Under a small ducted quadcopter, four bosses of the propeller guard need tying together, and the video transmitter above them needs a shield from stones and grass. The transmitter runs hot and must still get air.

Take the craft's centre as datum, with the bosses' lower faces at z = 0.
- Bosses: 24.7 mm out on both axes, each with an M2 screw from below, head 1.7 mm high.
- Screw ends of the transmitter stop at z = 1.9, 18.0 mm out on both axes.
- Floor: z = -6.6.
- Four ducts with 53.4 mm bores blow downward at (±32.5, ±32.5). Don't stand in their jets.

Some customers will fit another video unit here: M2 holes 18.0 mm out on the axes, and 20 mm square. The part sees landing knocks only. It should be light and cheap, and it mustn't short a loose wire. We build 1,000 craft a year, one plate each.

A light, insulating and cheap flat part suits 1.5 mm phenolic laminate, drilled and routed. With its screw heads it reaches z = -3.2, so 3.4 mm stays free above the floor.

The ducts give the outline. It is a four-pointed star, 56 mm across the tips, whose waists keep about 28 mm from each duct's axis. The bore radius is 26.7 mm, so the plate stays out of the jets. The tips leave at least 2 mm of laminate round the screw holes.

For air at the transmitter there are four windows of 13 x 5 mm and an 11.5 mm centre hole. The webs between them still join all four tips.

All screw holes are 2.2 mm: four for the bosses, and eight for the two optional video patterns.

The model, in build123d:

```python
"""Belly plate."""

import functools
import math
from build123d import *

INNER_POST = 24.7
STACK_PITCH = 25.5  # standard whoop board pattern, turned 45 degrees
STACK_R = STACK_PITCH / math.sqrt(2)
M2_CLEAR = 2.2
CENTRE_HOLE_D = 11.5
BELLY_T, BELLY_WAIST, BELLY_WINDOW_AT, BELLY_WINDOW = 1.5, 12.4, 10.8, (5, 13)
SMALL_STACK = 20  # with the 25.5 pattern, spare holes for a digital video unit


def cross(radius):
    """Four places on the axes: left, rear, right, front."""
    return [(radius, 0), (0, radius), (-radius, 0), (0, -radius)]


def square(pitch):
    return [(a * pitch / 2, b * pitch / 2) for a, b in ((1, 1), (-1, 1), (-1, -1), (1, -1))]


def both_sides(half):
    """A half outline (x, y, corner radius) and its mirror image."""
    return half + [(-x, y, r) for x, y, r in reversed(half) if x]


def outline(corners):
    """A face through corners (x, y, radius), each rounded by its own radius."""
    with BuildSketch() as sketch:
        with BuildLine():
            Polyline([c[:2] for c in corners], close=True)
        make_face()
        for x, y, radius in corners:
            if radius:
                fillet(sketch.vertices().sort_by_distance((x, y, 0))[0], radius)
    face = sketch.face()
    return face if face.normal_at().Z > 0 else -face


def belly_outline():
    tip, waist = INNER_POST + 5.6, BELLY_WAIST
    return both_sides([(0, tip, 3), (waist, waist, 24), (tip, 0, 3), (waist, -waist, 24), (0, -tip, 3)])


BELLY_HOLES = cross(INNER_POST) + cross(STACK_R) + square(SMALL_STACK)


@functools.cache
def make_belly_plate():
    """Ties the guard's four inner bosses and shields the transmitter from the ground, but lets the air at it.
    Here z = 0 is the plate's underside; its top, at 1.5, bears on the bosses' lower faces."""
    edge = outline(belly_outline())
    with BuildPart() as plate:
        with BuildSketch():
            add(edge)
            Circle(CENTRE_HOLE_D / 2, mode=Mode.SUBTRACT)
            with PolarLocations(BELLY_WINDOW_AT, 4):
                SlotOverall(*BELLY_WINDOW[::-1], rotation=90, mode=Mode.SUBTRACT)
        extrude(amount=BELLY_T)
        with Locations(*BELLY_HOLES):
            Hole(M2_CLEAR / 2)
    return plate.part


result = make_belly_plate()
```
